- Pivot for the four lobes of a climbing cam, and the beam that holds them when they wedge in a crack.
- Distances are from the middle of its length, the same on both sides:
  - stem eye, 11 mm bore, to 3.4 mm;
  - inner lobe, 11 mm bore, 3.5 to 9.0 mm;
  - loose spacer ring, 11.1 mm bore, 9.1 to 16.0 mm;
  - outer lobe, 7 mm bore with a 0.5 mm chamfer on its inner edge, 16.1 to 21.6 mm;
  - washer, 8.4 mm across, 4.6 mm bore, 1.5 mm thick, starting at 21.7 mm and kept on by this part.
- Worst load: the stem pulls 10 kN at the middle. Each lobe resists with 2.5 kN and also pushes sideways with 12 kN, inner lobes one way and outer lobes the other.
- Lobes must turn freely. Wet, gritty use.
- 1,500 a year.

Bending governs. The sideways couple is 12 kN × 12.6 mm = 151 Nm and the stem's pull adds 63 Nm at right angles: 164 Nm together.

A solid 10.9 mm middle brings this to 1,290 MPa. That calls for 42CrMo4, turned from bar at 32 HRC and induction hardened to 48 HRC, with a skin that yields at about 1,400 MPa. The core just below the skin starts to yield at this load.

Outboard the moment falls, so the axle cones down inside the spacer to 6.9 mm journals, at 1,120 MPa. A 2 mm radius blends cone and journal, and the lobe's chamfer clears it.

The journal's shoulder seats the washer and leaves 0.1 mm of play beside the lobe. The 4.5 mm ends stay soft, so they can be peened into 5.8 mm domes. Plating of 20 µm leaves 0.06 mm of clearance in the lobes.

CAD program (FreeCAD, mm):

```python
"""Axle. Solid, and thickest in the middle, where the wedged lobes bend it with up to 164 Nm at 10 kN. Its soft ends are peened over the washers."""

import math

import FreeCAD as App
import Part
from FreeCAD import Vector

lobe_t = 5.5
inner_bore = 11
outer_bore = 7
eye_w = 6.8
spacer_l = 6.9
play = 0.1
washer_t = 1.5
axle_d, journal_d, spacer_seat, cone_round = inner_bore - 0.1, outer_bore - 0.1, 2, 2  # before plating
spigot_d = 4.5
dome_d, dome_rim, dome_h = 5.8, 0.3, 1.2
inner_y = eye_w / 2 + play
spacer_y = inner_y + lobe_t + play
cone_y, journal_y = spacer_y + spacer_seat, spacer_y + spacer_l - play
outer_y = spacer_y + spacer_l + play + lobe_t
washer_y = outer_y + play

under = washer_y + washer_t
top = under + dome_h
cap_h = dome_h - dome_rim
dome_r = ((dome_d / 2) ** 2 + cap_h**2) / (2 * cap_h)
mid_angle = math.atan2(cap_h, dome_d / 2)  # from the axis to the middle of the dome's arc

points = [Vector(x, 0, z) for x, z in [
    (0, top), (0, 0), (axle_d / 2, 0), (axle_d / 2, cone_y), (journal_d / 2, journal_y), (journal_d / 2, washer_y),
    (spigot_d / 2, washer_y), (spigot_d / 2, under), (dome_d / 2, under), (dome_d / 2, under + dome_rim)]]
dome_mid = Vector(dome_r * math.sin(mid_angle), 0, top - dome_r * (1 - math.cos(mid_angle)))
dome = Part.Arc(points[-1], dome_mid, points[0]).toShape()
profile = Part.Face(Part.Wire(Part.makePolygon(points).Edges + [dome]))

half = profile.revolve(Vector(0, 0, 0), Vector(0, 0, 1), 360)
cone_edges = [e for e in half.Edges
              if e.BoundBox.ZMin > journal_y - 0.1 and e.BoundBox.ZMax < journal_y + 0.1]
half = half.makeFillet(cone_round, cone_edges)

result = half.fuse(half.mirror(Vector(0, 0, 0), Vector(0, 0, 1)))
Part.show(result)
```
